When our toy quadcopter drifts into a wall, this part has to touch first and keep the blades off it. One sits on the end of each of four arms set at right angles, with its rotor 114 mm from the craft's centre.

Distances are outward from the rotor's axis, heights from the socket's floor. Blade tips sweep a radius of 67.5 mm at heights 27.7 to 29.4; no blade comes below 21. The socket in the arm is 8.9 wide and 5.05 high from 5 to 11.8, open at its inner end, then 10.6 wide to its mouth at 13. A recess in its roof, 3.2 wide and 0.5 deep, has its outer wall at 8.2. A lamp board fills the lowest 1.2 mm inside 7.0.

The craft weighs 98 g and may meet a flat wall at 0.5 m/s from any side. A child must be able to pull the guard off with less than 30 N. Nothing may reach beyond 101 mm.

At 0.5 m/s the craft brings 12 mJ, which has to be absorbed before the bumper reaches the blades. The bumper's middle stands 6.4 mm clear of the tips, so the guard must work as a spring that reaches about 3.8 N. I choose PP for its large bending strain. Two struts 2.2 mm wide splay by 15 degrees, stay low under the blades and turn up outside them. I expect them to fold at 3 to 6 N, so this needs a test.

The bumper is 3 mm thick, level with the blade tips and about 63 mm long. With that length a flat wall at 45 degrees still meets it about 7 mm before the blades.

Two prongs, 4.9 mm high and tied at their tips, carry the load with 0.05 mm of play a side. Their tips are cut away below to pass over the lamp board. A separate finger, 1.3 mm thick, only keeps the guard in; its barb has a sloping back, so it lets go by hand. The whole is one injection moulding.

CAD program (build123d, mm):

```python
"""Guard, drawn on the arm along +x.

x is measured from the craft's centre, so the rotor's axis is at x = 114; z from the ground, so the socket's floor is at z = 21.5.
"""

import math
from build123d import *

RIB_DRAFT = 0.6
SEAM = 20.5  # where the arm's upper and lower shells meet
STAKE_H = 0.4
DECK_T = 1.0
DECK_TOP = SEAM + DECK_T
LIGHT_T = 0.8
STRUT_ANGLE, STRUT_W, STRUT_Y = 15, 2.2, 3.8
GUARD_Z, GUARD_H, BUMPER_Z, BUMPER_W = 24, 4.9, 49.4, 3
STRUT_ROWS = [(126.6, 21.6, GUARD_Z, 26.4), (141, 21.7, GUARD_Z, 26.3), (145, 22.6, 24.6, 26.7), (179.5, 31.5, 33.3, 35.0), (182.3, 33.6, 36.0, 38.0),
              (188.5, 44.0, BUMPER_Z, 49.9), (191.3, 48.7, BUMPER_Z, 50.2)]
BUMPER_LINE = [(187, 31.3), (193.4, 13.7), (189.4, 5.3)]
PRONG_TIP, PRONG_ROOT, GUARD_WEB, GUARD_ROOT_END, GUARD_ROOT_W = 118.8, 125.8, 127, 129, 10.2
PRONG_IN = 2.3
PRONG_OUT = 4.4
PRONG_LEAD = 0.7
PRONG_TIE = 1.1
FINGER_TIP, FINGER_CATCH, FINGER_W, FINGER_T, FINGER_BARB = 120.9, 122.2, 2.6, 1.3, 0.55


def tan(degrees):
    return math.tan(math.radians(degrees))


def mirrored(half):
    """A line on the +y side, and its mirror image on the way back."""
    return [*half, *[(x, -y) for x, y in reversed(half)]]


def strut_section(row, way):
    x, bottom, widest, top = row
    y, half = way * (STRUT_Y + (x - STRUT_ROWS[0][0]) * tan(STRUT_ANGLE)), STRUT_W / 2
    edge = [(half - 0.5, bottom), (half - 0.1, bottom + 0.45), (half, widest), (half - 0.08, top - 0.35), (half - 0.5, top)]
    return Face(Wire.make_polygon([(x, y + dy, z) for dy, z in edge] + [(x, y - dy, z) for dy, z in reversed(edge)]))


top, bottom, over_board = GUARD_Z + GUARD_H / 2, GUARD_Z - GUARD_H / 2, DECK_TOP + LIGHT_T + STAKE_H + 0.1
root = [(GUARD_ROOT_END, GUARD_ROOT_W / 2), (PRONG_ROOT, GUARD_ROOT_W / 2), (PRONG_ROOT, PRONG_OUT), (PRONG_TIP + PRONG_LEAD + 0.2, PRONG_OUT), (PRONG_TIP, PRONG_OUT - PRONG_LEAD)]
with BuildPart() as guard:
    with BuildSketch(Plane.XY.offset(GUARD_Z)):
        Polygon(*mirrored(root), align=None)
        Polygon(*mirrored([(GUARD_WEB, PRONG_IN), (PRONG_TIP + PRONG_TIE, PRONG_IN)]), align=None, mode=Mode.SUBTRACT)
    extrude(amount=GUARD_H / 2, both=True, taper=RIB_DRAFT)
    with BuildSketch(Plane.XZ):  # lead-ins above and below; the tips pass over the lamp board and the melted heads of its pegs
        Polygon((PRONG_TIP - 0.1, top - PRONG_LEAD - 0.1), (PRONG_TIP + PRONG_LEAD + 0.1, top + 0.1), (PRONG_TIP - 0.1, top + 0.1), align=None)
        Polygon((PRONG_TIP - 1, bottom - 0.1), (FINGER_CATCH, bottom - 0.1), (FINGER_CATCH - 1.6, over_board), (PRONG_TIP - 1, over_board), align=None)
    extrude(amount=GUARD_ROOT_W, both=True, mode=Mode.SUBTRACT)
    with BuildSketch(Plane.XZ) as finger:
        Polygon((GUARD_WEB + 0.5, top), (FINGER_CATCH, top), (FINGER_CATCH - 0.3, top + FINGER_BARB), (FINGER_CATCH - 0.5, top + FINGER_BARB), (FINGER_TIP, top - 0.1),
                (FINGER_TIP, top - FINGER_T), (GUARD_WEB + 0.5, top - FINGER_T), align=None)
    extrude(amount=FINGER_W / 2, both=True)
    for way in (1, -1):
        loft([strut_section(row, way) for row in STRUT_ROWS], ruled=True)
    with BuildPart() as bumper:
        with BuildLine(Plane.XY.offset(BUMPER_Z)) as line:
            FilletPolyline(*mirrored(BUMPER_LINE), radius=4)
        with BuildSketch(Plane(line.line @ 0, x_dir=(0, 0, 1), z_dir=line.line % 0)):
            RectangleRounded(BUMPER_W, BUMPER_W, 1.1)
        sweep(path=line.line)
        fillet([edge for k in (0, -1) for edge in bumper.faces().sort_by(Axis.Y)[k].edges()], 0.9)

result = guard.part
```
